A telescopic camera mast has an inner tube, 14 mm outside and 10 mm inside, sliding in an outer tube of 15 mm bore whose top is closed by a collar of 14.3 mm bore. The clamp's screw reaches the inner tube through a 5.5 mm hole in the outer one, 8 mm below its top. A piece at the inner tube's lower end must stop it from being pulled out, and must keep the camera from dropping when the clamp is loosened, against about 2 N of weight; 100 a year, in dry rooms.

One turned piece of 6061-T6 can do both jobs. Its head is 14.8 mm across: 0.2 mm under the outer tube's bore, so it guides the inner tube, and 0.5 mm over the collar's, so it can't pass. The head is 18 mm long, which keeps it from tilting and lets the O-ring sit low, clear of the clamp's screw.

For the drag I use an O-ring of 11 x 2 mm in a groove 2.6 mm wide and 11.5 mm at the bottom. The gap to the tube is (15 − 11.5) / 2 = 1.75 mm, so the 2 mm cord is squeezed by an eighth. Whether that holds the 2 N and still slides easily is to be tried with the real tube. The ring crosses the clamp screw's hole on the way in, where a sharp edge would nick it and cost it its drag. A sharp mouth of the tube would do the same, as the ring stands 11.5 + 2 × 2 = 15.5 mm across in its groove. I ask the tube's designer to round both edges, the hole's inside the tube and the mouth's, to about 0.5 mm before the mast is put together.

The middle of the groove is 14 mm below the head's top. Halfway down a 12 mm head it would fail near full height: with the head's top 2 mm below the tube's top, the ring would be 2 + 6 = 8 mm down, right behind the hole, and the clamp's M4 screw would be tightened on the ring instead of the inner tube. A crushed ring may no longer hold the camera. In the 18 mm head the ring's middle is about 13 mm below the tube's top at full height, clear of the hole, which ends at 8 + 5.5 / 2 = 10.75 mm, and the screw bears on plain metal. At any lower height the ring is further still from the hole.

A spigot of 9.8 mm, 15 mm long, goes into the inner tube and is bonded with a 0.1 mm glue gap all round. That needs no cross pin, which would have to pass the collar.

The part in FreeCAD (millimetres):

```python
"""Mast plug. Keeps the extension captive under the collar; its O-ring drags in the tube, so that the camera stays up when the knob is loose."""

import FreeCAD as App
import Part
from FreeCAD import Vector

LEAD = 0.5
MAST_UPPER = (14, 2, 420, 762)
MAST_PLUG = (14.8, 18)
DRAG_GROOVE = (11.5, 2.6)
DRAG_Z = -14  # the groove's middle: at full height the ring stays below the clamp screw's hole


def half_section(points):
    """The sketch of a round piece, from (diameter, z) points."""
    corners = [Vector(d / 2, 0, z) for d, z in points]
    return Part.Face(Part.makePolygon(corners + corners[:1]))


def mast_plug_profile():
    d, length = MAST_PLUG
    groove_d, groove_width = DRAG_GROOVE
    spigot_d, top = MAST_UPPER[0] - 2 * MAST_UPPER[1] - 0.2, 15
    return [
        (0, -length),
        (d - 2 * LEAD, -length),
        (d, -length + LEAD),
        (d, DRAG_Z - groove_width / 2),
        (groove_d, DRAG_Z - groove_width / 2),
        (groove_d, DRAG_Z + groove_width / 2),
        (d, DRAG_Z + groove_width / 2),
        (d, -LEAD),
        (d - 2 * LEAD, 0),
        (spigot_d, 0),
        (spigot_d, top - LEAD),
        (spigot_d - 2 * LEAD, top),
        (0, top),
    ]


plug = half_section(mast_plug_profile()).revolve(Vector(0, 0, 0), Vector(0, 0, 1), 360)

result = plug
Part.show(result)
```
